- Moving floor of a chip stage: carries two thermal modules 300 mm from loading to press. 100 a year.
- Datum, in mm: centre of four rail carriages, y rearwards.
- Carriages below: (±100, ±62), M3 threads 3.5 deep on 20 squares.
- Modules on top, centred at x ±72. From each centre: heat sink, M3 from below at (±59.5, ±30); air duct, M3 at (±49, 58), lying flat over some carriage screws; board standoffs, M3 at (±55, −101), (±55, −55).
- Hood pillars: M4 from below at (±139, −100), (±139, 84). Drive nut block: M4 from below at (±12, 72).
- Cable clip below: M3 at (163, −60), cable at x 172, outside the shelf's edge.
- Hard stops at x 0: y −110 when loading, y 94 when pressing; contact after 2 more.
- Press: 185 N down on each module.
- Side walls: x ±200.

Carriages below and heat sinks above both need flat seats, or the rails bind and the chips tilt. Aluminium tooling plate comes flat and low in stress, so I mill only outline and holes and leave it bare.

The stops give the length: the edges lie at y −108 and 92, 2 mm short of each. The width of 294 mm takes the hood pillars with their axes 8 mm from the edge. A tab on the right reaches x 180, so the cable hangs clear of the shelf.

The plate is 6 mm thick. Each heat sink stands on two legs with 92.5 N each, 87.5 mm inside and 31.5 mm outside the rail. That bends the middle with 92.5 × (87.5 − 31.5) = 5180 N·mm, or 5180 / (200 × 6² / 6) = 4.3 MPa.

The carriage screws sit in counterbores 3 mm deep, so the ducts lie flat over them. The 3 mm left lets an M3 x 6 screw enter the carriage by 3 mm, without touching bottom.

The part in CadQuery (millimetres):

```python
"""Stage plate."""

import cadquery as cq

SIDES = (-1, 1)
PLATE = 6
BLOCK_FEET = (-12, 12)
STAGE_X = 147
STAGE_FRONT = -108
STAGE_BACK = 92
STAGE_RAIL_X = 100
STAGE_CARRIAGES = [(s * STAGE_RAIL_X, y) for s in SIDES for y in (-62, 62)]
HOOD_PILLARS = [(x, y) for x in (-139, 139) for y in (-100, 84)]
MODULE_X, MODULE_L = 72, 84
SINK_W = 126
SINK_LEG = 7
SINK_FEET = [(s * (SINK_W - SINK_LEG) / 2, y) for s in SIDES for y in (-30, 30)]
DUCT_FEET = [(-49, 16), (49, 16)]
DRIVER_Y = -78
DRIVER_HOLES = [(x, y) for x in (-55, 55) for y in (-23, 23)]
STAGE_CLIP = (172, -60)
CLIP_EAR = 9


def square(pitch, centres=((0, 0),)):
    return [(u + i * pitch / 2, v + j * pitch / 2) for u, v in centres for i in SIDES for j in SIDES]


def moved(points, *centres):
    return [(u + x, v + y) for u, v in centres for x, y in points]


def row(values, v=0):
    return [(u, v) for u in values]


MODULE_CENTRES = row((-MODULE_X, MODULE_X))
STAGE_NUT_Y = 72

clip_tab = (
    cq.Workplane("XY")
    .moveTo((STAGE_CLIP[0] + 8) / 2, STAGE_CLIP[1])
    .rect(STAGE_CLIP[0] + 8, 24)
    .extrude(-PLATE)
)

plate = (
    cq.Workplane("XY")
    .moveTo(0, (STAGE_FRONT + STAGE_BACK) / 2)
    .rect(2 * STAGE_X, STAGE_BACK - STAGE_FRONT)
    .extrude(-PLATE)
    .union(clip_tab)
    .edges("|Z")
    .fillet(6)
)

plate = (
    plate.faces(">Z")
    .workplane(origin=(0, 0, 0))
    .pushPoints(moved(SINK_FEET, *MODULE_CENTRES))
    .hole(3.4)
    .pushPoints(square(20, STAGE_CARRIAGES))
    .cboreHole(3.4, 6.5, PLATE / 2)
    .pushPoints(HOOD_PILLARS + row(BLOCK_FEET, STAGE_NUT_Y))
    .hole(4.5)
    .pushPoints(moved(moved(DRIVER_HOLES, (0, DRIVER_Y)) + moved(DUCT_FEET, (0, MODULE_L / 2)), *MODULE_CENTRES))
    .hole(3)
    .pushPoints([(STAGE_CLIP[0] - CLIP_EAR, STAGE_CLIP[1])])
    .hole(3)
)

result = plate
```
